Needed: the rear end of a servo motor, which holds the rear bearing and houses the encoder. Heights count from the frame's end face, plus toward the drive end.

- Frame: bore 161, 12 deep; four M8 threads on a 180 circle at 60°, 150°, 240° and 330°; 8 mm dowel at (−45, 81); outline a cross 178 across with 104 wide arms on a 171 barrel. O-ring 155 x 2.
- Bearing sleeve: steel, 78.09 outside, from +19 to +44. It carries 530 N across and 200 N of spring thrust.
- Winding ends: they reach back to +21 and leave a 105 mm bore free.
- Shaft: its 20 mm stub passes back from the bearing to the encoder, whose own shaft reaches forward to +9.
- Encoder: 84 across, reaching back to −39; two M4 screws on a 104 circle at 15° and 165°, seats at −12.4.
- Encoder receptacle on the top flat, 89 above the axis, at −37: 29 hole, four M3 on a 29.4 square.
- Flat cover behind, four M4 at (81, 45) and each quarter turn.
- IP65, so dust-tight and proof against water jets; 3,000 a year.

A cup with posts, a hub and many holes, 3,000 times a year, suits die casting in A380; only the fits, faces and holes are machined.

The cup is 56 mm deep with a 4.5 mm floor, and its side walls thin from 4.8 mm there to about 2.7 mm at the rim. Its hub reaches 44 mm forward, inside the winding's ends. The bearing therefore takes some 20 mm less length than it would behind them. The hub is cored from the rear up to a 4.5 mm web, which keeps its wall thin. Six ribs tie it to the spigot.

The four corners are cut back 10 mm from the rear, so the M8 heads sit outside the sealed room and below the cover. The encoder's posts are 150° apart, not opposite, so it fits one way only. The cup's draft is 0.75° outside and 1.5° inside, and the die cores the long screw holes.

CAD program (build123d, mm):

```python
"""Rear bracket."""

from math import cos, hypot, radians, sin, tan
from build123d import *

LEAD_IN = 0.5
SPIGOT_PLAY = 0.01
CLEARANCE = {2: 2.4, 3: 3.4, 4: 4.5, 6: 6.6, 8: 9}  # ISO 273, medium
PITCH = {2: 0.4, 3: 0.5, 4: 0.7, 6: 1, 8: 1.25}
TAP_DRILL = {2: 1.6, 3: 2.5, 4: 3.3, 6: 5, 8: 6.8}
FLANGE_T = 18
TIE_PCD = 180
TIE_ANGLES = (60, 150, 240, 330)
SPIGOT_D, SPIGOT_L, SPIGOT_BORE = 161, 10, 151
CORD_GROOVE_D = 157.9
CORD_GROOVE_W = 2.7
CORD_AT = 5
DOWEL_AT = (-45, 81)
DOWEL_OUT = 4
DOWEL_HOLE = 8.2
FRAME_L, FRAME_W, ARM_W, BARREL_D = 320, 178, 104, 171
FRAME_END = -FLANGE_T - FRAME_L
NOOK_R = 3
REAR_SEAT_Z = 19  # the floor of its sleeve's seat, ahead of the frame's end
SLEEVE_D = 78
BRACKET_L, NOTCH_Z, NOTCH_R = 56, -46, 7.2
OUT_DRAFT, IN_DRAFT = 0.75, 1.5
WALL, FLOOR_T, TOP_WALL, NOTCH_WALL, DIE_R = 4.8, 4.5, 5.6, 4, 1
REAR_HUB_D, REAR_HUB_L, REAR_HUB_CORE, STUB_HOLE, RIBS, RIB_T, RIB_H = 87, 44, 79, 22, 6, 3.5, 6.5
MOUNT_Z, ENCODER_BOSS_D, ENCODER_TAP = -12.4, 10, 8
ENCODER_PCD, ENCODER_ANGLES = 104, (15, 165)  # not opposite, so the encoder fits one way only
COVER_BOSS_D = 14.6
COVER_TAP = 9
BOSS_CORE = (7.8, 41)  # holes that core the cover's bosses out from the front
TIE_CORE_D = 7.4  # the frame screws' holes as cast, at their narrow end
SIGNAL_X = -375  # counted, like FRAME_END, from the face of the motor's front flange
SIGNAL = {"flange": 38.1, "holes": 29.4, "shell": 31.75, "front": 21, "back": 28.5, "cut_out": 29, "pin": 1.6, "rings": ((4.7, 6), (9.7, 11))}  # MS3102A20-29P, 1 1/4-18 UNEF
DOWN = (Align.CENTER, Align.CENTER, Align.MAX)


def polar(r, angle):
    return r * cos(radians(angle)), r * sin(radians(angle))


def on_circle(pcd, angles):
    return [polar(pcd / 2, angle) for angle in angles]


def spaced(count, first=0):
    return [first + 360 * k / count for k in range(count)]


def at_height(points, z):
    return Locations(*[(x, y, z) for x, y in points])


def half_section(outline):
    """The face that a turned piece is revolved from; outline is (diameter, z)."""
    with BuildSketch(Plane.XZ) as section:
        with BuildLine():
            Polyline(*[(d / 2, z) for d, z in outline], close=True)
        make_face()
    return section.sketch


def tapped_hole(size, depth):
    """A blind tapped hole that runs down from z = 0: the thread, two pitches for the tap's lead, the drill's point."""
    bottom = depth + 2 * PITCH[size]
    with BuildPart() as hole:
        revolve(half_section([(0, 0), (size, 0), (size, -depth), (TAP_DRILL[size], -depth), (TAP_DRILL[size], -bottom),
                              (0, -bottom - TAP_DRILL[size] / 2 / tan(radians(70)))]), Axis.Z)
    return hole.part


def drilled_hole(d, depth):
    """A blind hole that runs down from z = 0 and ends in the drill's point."""
    with BuildPart() as hole:
        revolve(half_section([(0, 0), (d, 0), (d, -depth), (0, -depth - d / 2 / tan(radians(59)))]), Axis.Z)
    return hole.part


def drafted(sketch, z0, z1, draft, root=0):
    """A prism from z0 to z1 that leans in by draft on its way (out, if negative); root rounds its edges at z0."""
    with BuildPart() as prism:
        extrude(Plane.XY.offset(z0) * sketch, z1 - z0, taper=draft)
        if root:
            fillet(prism.edges().group_by(Axis.Z)[-1 if z1 < z0 else 0], root)
    return prism.part


def from_behind(points, z):
    return Locations(*[Location((x, y, z), (180, 0, 0)) for x, y in points])


def cord_groove(z):
    """The O-ring's groove in a spigot, from its rear flank forward."""
    d = SPIGOT_D - SPIGOT_PLAY
    return [(d, z - CORD_GROOVE_W / 2), (CORD_GROOVE_D, z - CORD_GROOVE_W / 2), (CORD_GROOVE_D, z + CORD_GROOVE_W / 2), (d, z + CORD_GROOVE_W / 2)]


def cross_outline():
    """The body's outline: a barrel with four arms, whose nooks leave room for the bolts of the motor's front flange."""
    with BuildSketch() as outline:
        Circle(BARREL_D / 2)
        Rectangle(FRAME_W, ARM_W)
        Rectangle(ARM_W, FRAME_W)
        fillet(outline.vertices().filter_by(lambda v: abs(hypot(v.X, v.Y) - BARREL_D / 2) < 0.01), NOOK_R)
    return outline.sketch


def notches(grow=0):
    """The corners that are cut back round the four rear frame screws."""
    x, y = polar(TIE_PCD / 2, TIE_ANGLES[0])
    with BuildSketch() as cut:
        for turn in spaced(4):
            with Locations(Rot(0, 0, turn) * Pos(x - NOTCH_R - grow, y - NOTCH_R - grow)):
                RectangleRounded(ARM_W / 2, ARM_W / 2, NOTCH_R + grow, align=Align.MIN)
    return cut.sketch


def cover_screws():
    """One in each arm, opposite its frame screw; the dowel lies in line with the second."""
    x, y = DOWEL_AT
    return [(y, -x), (x, y), (-y, x), (-x, -y)]


def cover_corners(radius):
    """The corners of the arms round the cover's screws."""
    x, y = cover_screws()[0]
    with BuildSketch() as cut:
        for turn in spaced(4):
            with Locations(Rot(0, 0, turn) * Pos(x - radius, y - radius)):
                RectangleRounded(ARM_W / 4, ARM_W / 4, radius, align=Align.MIN)
    return cut.sketch


def encoder_room():
    """The room in the rear bracket, at its floor."""
    with BuildSketch() as room:
        offset(cross_outline(), -WALL)
        add(notches(NOTCH_WALL), mode=Mode.SUBTRACT)
        add(cover_corners(COVER_BOSS_D / 2), mode=Mode.SUBTRACT)
        with Locations((0, FRAME_W / 2 - TOP_WALL)):
            Rectangle(FRAME_W, TOP_WALL, align=(Align.CENTER, Align.MIN), mode=Mode.SUBTRACT)
        fillet(room.vertices().filter_by(lambda v: max(abs(v.X), abs(v.Y)) > FRAME_W / 2 - TOP_WALL - 0.1), 2 * DIE_R)
    return room.sketch


def cored_holes(stock=0):
    """The die's pins from the front: cores for the frame screws' holes, and the cores of the cover's bosses."""
    lean = tan(radians(IN_DRAFT))
    with BuildPart() as pins:
        with at_height(on_circle(TIE_PCD, TIE_ANGLES), stock):
            Cone(TIE_CORE_D / 2, TIE_CORE_D / 2 + lean * (stock - NOTCH_Z), stock - NOTCH_Z, align=DOWN)
        with at_height(cover_screws(), stock):
            Cone(BOSS_CORE[0] / 2 - lean * BOSS_CORE[1], BOSS_CORE[0] / 2 + lean * stock, BOSS_CORE[1] + stock, align=DOWN)
    return pins.part


def rear_bracket_shell(stock=0):
    """The cast cup with the encoder's two posts; stock is what its rim and the posts carry for machining."""
    mount_h = -MOUNT_Z - FLOOR_T + stock
    lean = mount_h * tan(radians(IN_DRAFT))
    with BuildSketch() as outline:
        add(cross_outline())
        with Locations((0, FRAME_W / 2)):
            Rectangle(ARM_W, 2)
    with BuildPart() as shell:
        add(drafted(outline.sketch, 0, -BRACKET_L - stock, OUT_DRAFT))
        add(drafted(encoder_room(), -FLOOR_T, -BRACKET_L - 1, -IN_DRAFT), mode=Mode.SUBTRACT)
        add(drafted(notches(), NOTCH_Z, -BRACKET_L - 1, -IN_DRAFT), mode=Mode.SUBTRACT)
        with at_height(on_circle(ENCODER_PCD, ENCODER_ANGLES), -FLOOR_T):
            Cone(ENCODER_BOSS_D / 2, ENCODER_BOSS_D / 2 + lean, mount_h, align=DOWN)
    return shell.part


def rear_bracket_ribs():
    with BuildSketch() as ribs:
        with PolarLocations((REAR_HUB_D + SPIGOT_BORE) / 4, RIBS):
            Rectangle((SPIGOT_BORE - REAR_HUB_D) / 2 + RIB_T, RIB_T)
    return drafted(ribs.sketch, 0, RIB_H, 2 * IN_DRAFT)


def coupling_room():
    """The hub is cored from behind, up to the web under the bearing."""
    with BuildSketch() as floor:
        Circle(REAR_HUB_CORE / 2)
    return drafted(floor.sketch, REAR_SEAT_Z - FLOOR_T, -FLOOR_T - 1, -IN_DRAFT, DIE_R)


c, spigot, seat = LEAD_IN, SPIGOT_D - SPIGOT_PLAY, SLEEVE_D
lean = tan(radians(2 * IN_DRAFT))
with BuildPart() as bracket:
    add(rear_bracket_shell())
    with Locations((0, FRAME_W / 2, 0)):
        Box(FRAME_W, WALL, 2 * BRACKET_L, align=(Align.CENTER, Align.MIN, Align.CENTER), mode=Mode.SUBTRACT)
    revolve(half_section([(SPIGOT_BORE - 2 * lean * SPIGOT_L, 0), (spigot, 0), *cord_groove(CORD_AT), (spigot, SPIGOT_L - 2 * c),
                          (spigot - 2 * c, SPIGOT_L), (SPIGOT_BORE, SPIGOT_L)]), Axis.Z)
    revolve(half_section([(0, 0), (REAR_HUB_D + lean * REAR_HUB_L, 0), (REAR_HUB_D, REAR_HUB_L), (seat + 2 * c, REAR_HUB_L), (seat, REAR_HUB_L - c),
                          (seat, REAR_SEAT_Z), (0, REAR_SEAT_Z)]), Axis.Z)
    add(rear_bracket_ribs())
    add(coupling_room(), mode=Mode.SUBTRACT)
    with Locations((0, 0, REAR_SEAT_Z)):
        Cylinder(STUB_HOLE / 2, FLOOR_T, align=DOWN, mode=Mode.SUBTRACT)
    add(cored_holes(), mode=Mode.SUBTRACT)
    with Locations(*on_circle(TIE_PCD, TIE_ANGLES)):
        Cylinder(CLEARANCE[8] / 2, -NOTCH_Z, align=DOWN, mode=Mode.SUBTRACT)
    with at_height([DOWEL_AT], 0):
        add(drilled_hole(DOWEL_HOLE, DOWEL_OUT + 1), mode=Mode.SUBTRACT)
    with from_behind(on_circle(ENCODER_PCD, ENCODER_ANGLES), MOUNT_Z):
        add(tapped_hole(4, ENCODER_TAP), mode=Mode.SUBTRACT)
    with from_behind(cover_screws(), -BRACKET_L):
        add(tapped_hole(4, COVER_TAP), mode=Mode.SUBTRACT)
    with Locations(Location((0, FRAME_W / 2, SIGNAL_X - FRAME_END), (-90, 0, 0))):
        Cylinder(SIGNAL["cut_out"] / 2, 2 * TOP_WALL, align=DOWN, mode=Mode.SUBTRACT)
        with GridLocations(SIGNAL["holes"], SIGNAL["holes"], 2, 2):
            Cylinder(3 / 2, 2 * TOP_WALL, align=DOWN, mode=Mode.SUBTRACT)

result = bracket.part
```
